- Carries a belt pulley on a cabinet roof, where the belt of a counterbalanced window turns from vertical to level.
- Datum: the pulley's axis, 42 mm above the 10 mm plastic roof, whose edge lies 5 mm ahead of it.
- Pulley: 56 mm across, 17.6 mm wide. The 16 mm belt drops 28 to 31 mm ahead of the axis.
- Two plain bushes for the 12 mm axle: 14 mm outside, 11 mm long, plus a flange 20 x 1 mm beside the pulley.
- Belt pull: 66 N down and 66 N to the rear.
- The raised window passes 32 mm ahead of the axis. From 35 mm sideways, pane and screws reach 24 mm.
- A kerb starts 35 mm behind the axis and may be touched.
- On one side a 36 mm collar starts 24 mm from the pulley's middle, followed by a 28 mm shaft.
- Cleanroom air; 80 a year.

Two belt pulls of 66 N at right angles add up to 94 N, or 47 N on each bush. Over 14 x 11 mm that is 0.3 MPa, so plastic will do. Acetal is stiff, mills cleanly and cannot rust above a clean chamber.

Two 12 mm cheeks stand 20 mm apart. The bush flanges take 2 mm of that, which leaves the pulley 0.4 mm of play. Both bush seats are cut from one side in one setting, so they line up.

The cheeks' round top is set 3 mm behind the axis. Their front then lies 29 mm ahead of it, 3 mm clear of the window at its closest. The foot's wings stop at 20 mm, clear of the pane screws, and a notch lets the belt down.

The pull meets the roof 42 mm behind the axis, 7 mm beyond the foot. Two M6 screws, 13 mm inside that edge, hold it with 36 N between them (66 x 7 / 13). At 22 mm behind the axis, their heads also clear the shaft, so a key reaches them from above.

The part in FreeCAD (millimetres):

```python
"""Pulley bracket."""

import FreeCAD as App
import Part
from FreeCAD import Vector

SIDES = (-1, 1)
CLEAR = {3: 3.4, 4: 4.5, 5: 5.5, 6: 6.6, 8: 9}
HEIGHT = 1900
CORNER_R = 6
PULLEY_Z = 1942
PULLEY_R = 28
AXLE_BUSH_D = 14
CHEEK_IN, CHEEK_OUT, CHEEK_R, BRACKET_W, BRACKET_FRONT, BRACKET_FOOT, BRACKET_SCREWS = 10, 22, 32, 96, -20, 7, ((-37, 22), (37, 22))


def holes(points, d):
    return [Part.makeCylinder(d / 2, BRACKET_FOOT + 2, Vector(x, y, foot - 1)) for x, y in points]


def block(x0, x1, y0, y1, z0, z1):
    """A box between its limits."""
    return Part.makeBox(x1 - x0, y1 - y0, z1 - z0, Vector(x0, y0, z0))


def uprights(shape, points):
    """The vertical edges of the sole at the given points."""
    middle = foot + BRACKET_FOOT / 2
    return [e for e in shape.Edges
            if any(e.CenterOfMass.distanceToPoint(Vector(x, y, middle)) < 0.01 for x, y in points)]


foot, shift = HEIGHT - PULLEY_Z, CHEEK_R - PULLEY_R - 1
front, back = shift - CHEEK_R, shift + CHEEK_R

# cheeks
a = Vector(-CHEEK_OUT, front, foot)
b = Vector(-CHEEK_OUT, back, foot)
c = Vector(-CHEEK_OUT, back, 0)
d = Vector(-CHEEK_OUT, front, 0)
top = Vector(-CHEEK_OUT, shift, CHEEK_R)
outline = Part.Wire([
    Part.LineSegment(a, b).toShape(),
    Part.LineSegment(b, c).toShape(),
    Part.Arc(c, top, d).toShape(),
    Part.LineSegment(d, a).toShape(),
])
cheeks = Part.Face(outline).extrude(Vector(2 * CHEEK_OUT, 0, 0))
cheeks = cheeks.cut(Part.makeCylinder(AXLE_BUSH_D / 2, 2 * CHEEK_OUT + 2, Vector(-CHEEK_OUT - 1, 0, 0), Vector(1, 0, 0)))
cheeks = cheeks.cut(block(-CHEEK_IN, CHEEK_IN, -50, 50, foot - 1, 50))

# sole
sole = block(-BRACKET_W / 2, BRACKET_W / 2, BRACKET_FRONT, back, foot, foot + BRACKET_FOOT)
sole = sole.makeFillet(CORNER_R, uprights(sole, [(s * BRACKET_W / 2, y) for s in SIDES for y in (BRACKET_FRONT, back)]))
sole = sole.fuse(block(-CHEEK_OUT, CHEEK_OUT, front, 0, foot, foot + BRACKET_FOOT)).removeSplitter()
sole = sole.makeFillet(8.5, uprights(sole, [(s * CHEEK_OUT, BRACKET_FRONT) for s in SIDES]))
sole = sole.cut(holes([(0, front)], 2 * CHEEK_IN))  # the belt passes here
sole = sole.cut(holes(BRACKET_SCREWS, CLEAR[6]))

result = cheeks.fuse(sole).removeSplitter()
Part.show(result)
```
